Three live cells in a surge arrester each have a shutter that runs across when the cell fails. Design one piece that then turns the front window from green to red without power.

x runs from the window's middle, heights from the cell walls' tops, depths from the channel's near face.

- Channel over the cells: 8.5 mm high, 2.5 mm deep, ending at x = 60.17; open forwards from x = -19.6 to 21.6.
- Shutter arms: 2 mm wide, 3 mm high, centred at x = -42, -2 and 38, height 4.25. Any one moves 10.5 mm towards -x with 6 N, falling to 3 N. The others stay, with 1 mm of play towards +x.
- Window: 3.6 mm along x, 6 mm across, centred at depth 2; pane at height 31.1.
- Red plate: x = -3 to 5, height 26.8.
- Screw boss: edge at x = -14.3, height 10.8.
- Return spring: bore 3.4 mm, 20 mm long, 0.3 to 1 N, seated at x = -81, height 4.25, depth 1.3, round a 2.8 mm slot.
- 30,000 a year.

Any of the three shutters must move the flag without dragging the other two, so a single flat bar has a slot for each arm. An arm runs 4.5 mm free, then draws the bar 6 mm. Behind each waiting arm the 13.8 mm slot leaves 7.3 mm: the bar's 6.3 mm full stroke and the arm's 1 mm of play.

The flag's edge starts at x = 3 and clears the window after 3 + 1.8 = 4.8 mm. Its stalk stands at x = -8 to -4.5, past the red plate's end, so the flag is 11 mm long to reach back over the window. The stalk meets the screw boss after 6.3 mm, which ends the stroke.

A 2.2 x 2 mm rod at one end passes through the return spring and its seat, and keeps both in line.

The bar spans three live cells, so it is flame-retardant PA6, moulded in green. Beside a slot 9 mm² remains, and 6 N gives 0.7 MPa, so glass fibre is not needed. The mould parts through the bar's middle and needs no side cores.

CAD program (build123d, mm):

```python
"""Indicator bar. Any shutter draws it along by a slot, and its flag leaves the window.

X runs from the window's middle; the cell walls' tops lie at Y = 67.7, the channel's near face at Z = 9.5.
"""

from build123d import *

WALL = 1.8
DRAFT = 0.6
PLAY = 0.2
PITCH = 40
BARS = [k * PITCH for k in (2, 1, 0, -1, -2)]
NEUTRAL, *PHASES, EARTH = BARS
SHOULDER = 78
CEILING = SHOULDER - WALL
WINDOW_Z = 11.5
TRIP_TRAVEL = 10.5
TRIP_PLAY = 1
ARM = (-3, -1)
ARM_H = 3
FLAG_TRAVEL, FLAG_OVERRUN, FLAG, FLAG_Y, STALK = 6, 0.3, (11, 1.4, 8), 96, (-8, -4.5)
INDICATOR_Y, INDICATOR_Z, ROD = (68, CEILING - 0.3), (9.8, 11.8), 2.2
RETURN_SPRING = dict(wire=0.3, outer=4, active_coils=14, free_length=23, fitted_length=20)
CELLS_END = 1.5 * PITCH
RETURN_X, RETURN_Y, RETURN_Z = -CELLS_END - 1, sum(INDICATOR_Y) / 2, sum(INDICATOR_Z) / 2
RETURN_SEAT = RETURN_X - RETURN_SPRING["fitted_length"]


def spans(*rectangles, mode=Mode.ADD):
    """Rectangles (x0, x1, y0, y1) in the open sketch."""
    for x0, x1, y0, y1 in rectangles:
        with Locations(((x0 + x1) / 2, (y0 + y1) / 2)):
            Rectangle(abs(x1 - x0), abs(y1 - y0), mode=mode)


def patch(*rectangles):
    """A sketch of rectangles."""
    with BuildSketch() as sketch:
        spans(*rectangles)
    return sketch.sketch


def flat(sketch, z0, z1, mode=Mode.ADD, on=Plane.XY):
    """Extrudes a sketch from z0 to z1 over a plane."""
    extrude(on.offset(z0) * sketch, z1 - z0, dir=on.z_dir, mode=mode)


def drafted(sketch, z0, z1, mode=Mode.ADD, on=Plane.XY, angle=DRAFT, edge=0):
    """The same, narrowing toward z1 by the mould's draft; edge rounds that end."""
    solids = []
    for face in (Pos(Z=z0) * sketch).faces():
        solid = Solid.extrude(face, (0, 0, z1 - z0))
        solid = solid.draft(solid.faces().filter_by(Plane.XY, reverse=True), Plane((0, 0, z0), z_dir=(0, 0, z1 - z0)), angle)
        solids.append(on * (solid.fillet(edge, solid.edges().group_by(Axis.Z)[-1]) if edge else solid))
    add(solids, mode=mode)


lost = TRIP_TRAVEL - FLAG_TRAVEL
with BuildPart() as indicator:
    with BuildSketch(mode=Mode.PRIVATE) as bar:
        spans((RETURN_X, CELLS_END + 0.15, *INDICATOR_Y), (*STALK, INDICATOR_Y[0], FLAG_Y))
        spans((RETURN_SEAT - 3, RETURN_X, RETURN_Y - ROD / 2, RETURN_Y + ROD / 2))
        spans(*((x + ARM[0] - lost, x + ARM[1] + FLAG_TRAVEL + FLAG_OVERRUN + TRIP_PLAY, RETURN_Y - ARM_H / 2 - PLAY, RETURN_Y + ARM_H / 2 + PLAY) for x in PHASES), mode=Mode.SUBTRACT)
    flat(bar.sketch, *INDICATOR_Z)
    for side in (1, -1):
        drafted(patch((STALK[0], STALK[0] + FLAG[0], FLAG_Y - PLAY, FLAG_Y + FLAG[1])), RETURN_Z, WINDOW_Z + side * FLAG[2] / 2)

result = indicator.part
```
